This part closes one end of a small slide and carries its lead screw and motor. Datum: x along the screw, y toward the motor, z up from the slide's underside.

- Slide end: x 30, M2.5 threads at y ±14.25, z 4.
- Screw axis: y 0, z 13.5. Two bearings, 9 × 2.5 each, clamped by a ring 3.7 long, with M12 × 0.5 on the 1.8 next to the slide and a plain 11 mm nose beyond.
- Screw pulley: 11.4 diameter, x 39.5 to 45.4, inserted sideways with its belt on. Its end screw's head, 3.8 in diameter, reaches x 46.95 and is turned from outside.
- Motor: 16 diameter at y 30.8, z 10.5, shifting 0.4 each way. Its plate bears at x 36, with M2 screws at (38.8, 17.4) and (20.7, 11.5).
- Belt cover: M2 at (15, 10.8). Bay covers, of 0.8 sheet beyond y 19.4: the motor cover's outside lies at z 20.5 and y 42, the floor's underside at z 0.3. The floor's ear stands inside the cover, up to z 7, and shares its M1.6 screw at x 33, z 3.8.
- Buffer pins: 2 mm at y ±10, z 18.
- A key must reach nut screws at y ±7, z 13.5.
- Thrust 30 N peak, belt pull 6 N.
- Room: x to 49, y −20 to 45, z 0.2 to 20.8.
- 600 a year, no casting dies.

Without a die, this shape is milled from 6061, then tumbled and black anodised with fits, threads and screw seats masked.

In plan it is an L. Around the screw it is 17 mm deep, for bearings and pulley. Beside it only a 6 mm wall remains, with the motor plate on its outer face and the belt in the open for its cover.

Ring thread, 9 mm bearing bore and shoulder are all cut from the slide's side, so they share one axis. The tap drill runs past the thread for the tap's run-out. The shoulder's 7.6 mm bore keeps clear of the inner rings.

The pulley's pocket is open below and toward the motor, so pulley and belt slide in together. Its roof is 0.9 mm thick, which leaves 0.4 mm over the flange. The motor passes through a slot 16.2 mm wide that follows its tensioning swing. Slots beside the screw let a slanted ball-ended key reach the nut.

The part in CadQuery (millimetres):

```python
"""Drive block."""

import math
import cadquery as cq

HEIGHT = 21
AXIS_Z = 13.5
BLOCK_BOTTOM, BLOCK_TOP = 0.3, 20.5  # only the base touches the bench
EDGE = 0.4
LEAD_IN = 0.3
CORNER_R = 1
POCKET_R = 2.2
PITCH = {1.6: 0.35, 2: 0.4, 2.5: 0.45, 3: 0.5, 4: 0.7}  # ISO metric coarse
CLEAR = {1.6: 1.8, 2: 2.2, 2.5: 2.7, 3: 3.4}
BASE_X = 30
BASE_Y = 18
END_HOLES = [(-14.25, 4), (14.25, 4)]
END_BORE, END_GRIP = 4.8, 3
BEARING_X, BEARING_D, BEARING_W = 33.7, 9, 2.5
SHOULDER_X = BEARING_X + 2 * BEARING_W
SHOULDER_D = 7.6
SHOULDER_T = 0.6
SPACER_L = 0.8
RING_D = 12
RING_PITCH = 0.5
RING_THREAD, RING_CORE = 3.1, 3.9  # depths in the block: the tap goes 2.6 pitches past the retainer's thread
DRIVE_END, SPLIT_X, SPLIT_Y, BAY_Y, WIDTH_Y = 47, 36, 11, 19.4, 42
BELT_PITCH = 2
SCREW_TEETH = 16
MOTOR_TEETH = 12
BELT_TEETH = 45
SCREW_R, MOTOR_R = (teeth * BELT_PITCH / (2 * math.pi) for teeth in (SCREW_TEETH, MOTOR_TEETH))  # of the pitch circles
PULLEY_X = SHOULDER_X + SPACER_L
PULLEY_ROOM = (SHOULDER_X + SHOULDER_T, 46, -7.3, 19.6)
FREE_RUN = (BELT_TEETH - (SCREW_TEETH + MOTOR_TEETH) / 2) * BELT_PITCH / 2
BELT_SPAN, MOTOR_Z = FREE_RUN - (SCREW_R - MOTOR_R) ** 2 / (2 * FREE_RUN), 10.5
MOTOR_Y = round(math.sqrt(BELT_SPAN**2 - (AXIS_Z - MOTOR_Z) ** 2), 2)
PIVOT, CLAMP, SWING = (38.8, 17.4), (20.7, 11.5), 2.3
MOTOR_OPENING = 16.2
KEY_SLOT_W, KEY_SLOT_INNER, KEY_SLOT_OUTER, KEY_SLOT_X = 3.1, (8.6, 11.2), (10.8, 14.2), 39.8
END_SCREW_HOLE = 4.2
BELT_SCREW = (15, 10.8)
BUFFER_HOLES = [(-10, 18), (10, 18)]
BUFFER_PIN = 2
BUFFER_L = 2.5
SHEET = 0.8
UNDER_BEND = 0.6
COVER_SCREWS = [(-36, 3.8), (33, 3.8)]
COVER_THREAD = 3.1
COVER_CORE = 7  # in the drive block the tap drill runs out into the motor's opening
FLOOR_UPSTAND = 7


def level(z):
    return cq.Workplane("XY", origin=(0, 0, z))


def across(x):
    """The plane of y and z; its normal is +x."""
    return cq.Workplane("YZ", origin=(x, 0, 0))


def beside(y):
    """The plane of x and z; its normal is -y."""
    return cq.Workplane("XZ", origin=(0, y, 0))


def span(plane, u0, u1, v0, v1):
    """A rectangle by its edges."""
    return plane.moveTo((u0 + u1) / 2, (v0 + v1) / 2).rect(u1 - u0, v1 - v0)


def slot(plane, a, b, width):
    """A slot by the centres of its ends."""
    angle = math.degrees(math.atan2(b[1] - a[1], b[0] - a[0]))
    middle = plane.moveTo((a[0] + b[0]) / 2, (a[1] + b[1]) / 2)
    return middle.slot2D(math.dist(a, b) + width, width, angle)


def holes(plane, spots, d, depth):
    """Holes that run along the plane's normal, or against it if the depth is negative."""
    return plane.pushPoints(spots).circle(d / 2).extrude(depth)


def turned(spot, profile):
    """A stepped hole along x from the block's inner face; the profile gives depths and radii."""
    plane = cq.Workplane("XY", origin=(BASE_X, *spot))
    return plane.polyline(profile).close().revolve(360, (0, 0, 0), (1, 0, 0))


def reamed(spot, d, depth):
    """Blind hole for a pin, with the drill's room beyond it."""
    r = d / 2
    return turned(spot, [
        (0, 0),
        (0, r + LEAD_IN),
        (LEAD_IN, r),
        (depth, r),
        (depth, r - 0.1),
        (depth + 0.5, r - 0.1),
        (depth + 0.5, 0),
    ])


def swung(spot):
    """The two ends of the way that a point of the motor's plate takes about the pivot."""
    dy, dz, turn = spot[0] - PIVOT[0], spot[1] - PIVOT[1], math.radians(SWING)
    return [(spot[0] - k * dz * turn, spot[1] + k * dy * turn) for k in (-1, 1)]


def bearing_seat():
    """Thread for the retainer, bore for two bearings, and the shoulder behind them."""
    core_r = (RING_D - RING_PITCH) / 2
    return turned((0, AXIS_Z), [
        (0, 0),
        (0, RING_D / 2),
        (RING_THREAD, RING_D / 2),
        (RING_THREAD, core_r),
        (RING_CORE, core_r),
        (RING_CORE, BEARING_D / 2 + LEAD_IN),
        (RING_CORE + LEAD_IN, BEARING_D / 2),
        (SHOULDER_X - BASE_X, BEARING_D / 2),
        (SHOULDER_X - BASE_X, SHOULDER_D / 2),
        (PULLEY_X - BASE_X, SHOULDER_D / 2),
        (PULLEY_X - BASE_X, 0),
    ])


wall_y, motor = WIDTH_Y - SHEET, (MOTOR_Y, MOTOR_Z)
wall_t = SPLIT_X - BASE_X

block = (
    span(level(BLOCK_BOTTOM), BASE_X, DRIVE_END, -BASE_Y, wall_y)
    .extrude(BLOCK_TOP - BLOCK_BOTTOM)
    .edges("|Z and >X and <Y")
    .fillet(CORNER_R)
    .faces("<Z or >Z")
    .edges()
    .filter(lambda e: e.Center().x > BASE_X + 1 and e.Center().y < wall_y - 1)
    .chamfer(EDGE)
)

# the belt cover's place
block = block.cut(span(across(SPLIT_X), SPLIT_Y, WIDTH_Y, 0, HEIGHT).extrude(DRIVE_END - SPLIT_X))

# room for the motor cover, and for the floor's ear and tab
top = BLOCK_TOP - SHEET
block = (
    block.cut(
        across(BASE_X)
        .polyline([
            (BAY_Y, top),
            (wall_y - UNDER_BEND, top),
            (wall_y, top - UNDER_BEND),
            (WIDTH_Y, top - UNDER_BEND),
            (WIDTH_Y, HEIGHT),
            (BAY_Y, HEIGHT),
        ])
        .close()
        .extrude(wall_t)
    )
    .cut(span(across(BASE_X), wall_y - SHEET, WIDTH_Y, 0, FLOOR_UPSTAND + SHEET).extrude(wall_t))
    .cut(span(across(BASE_X), BAY_Y, WIDTH_Y, 0, BLOCK_BOTTOM + SHEET).extrude(wall_t))
)

# the motor passes through, and swings to tension the belt
block = block.cut(slot(across(BASE_X), *swung(motor), MOTOR_OPENING).extrude(wall_t))

block = block.cut(
    span(level(BLOCK_BOTTOM), *PULLEY_ROOM[:2], PULLEY_ROOM[2], BAY_Y)
    .extrude(PULLEY_ROOM[3] - BLOCK_BOTTOM)
    .edges("|Z")
    .fillet(POCKET_R)
)

block = block.cut(bearing_seat())
for spot in BUFFER_HOLES:
    block = block.cut(reamed(spot, BUFFER_PIN, BUFFER_L + 0.5))
block = block.cut(holes(across(DRIVE_END), [(0, AXIS_Z)], END_SCREW_HOLE, PULLEY_ROOM[1] - DRIVE_END))

# a ball-ended key reaches the nut's screws through these
for k in (-1, 1):
    ends = [(k * y, AXIS_Z) for y in KEY_SLOT_INNER]
    block = block.cut(slot(across(BASE_X), *ends, KEY_SLOT_W).extrude(KEY_SLOT_X - BASE_X))
ends = [(-y, AXIS_Z) for y in KEY_SLOT_OUTER]
block = block.cut(slot(across(DRIVE_END), *ends, KEY_SLOT_W).extrude(KEY_SLOT_X - 1 - DRIVE_END))

# for the two M2.5 screws into the base's end
block = block.cut(holes(across(BASE_X), END_HOLES, CLEAR[2.5], END_GRIP))
block = block.cut(holes(across(BASE_X + END_GRIP), END_HOLES, END_BORE, DRIVE_END - BASE_X - END_GRIP))

block = block.cut(holes(across(BASE_X), [BELT_SCREW, PIVOT, CLAMP], 2, wall_t))
block = block.cut(holes(beside(wall_y - SHEET), COVER_SCREWS[1:], 1.6, COVER_THREAD))
block = block.cut(holes(beside(wall_y - SHEET), COVER_SCREWS[1:], 1.6 - PITCH[1.6], COVER_CORE))

result = block
```
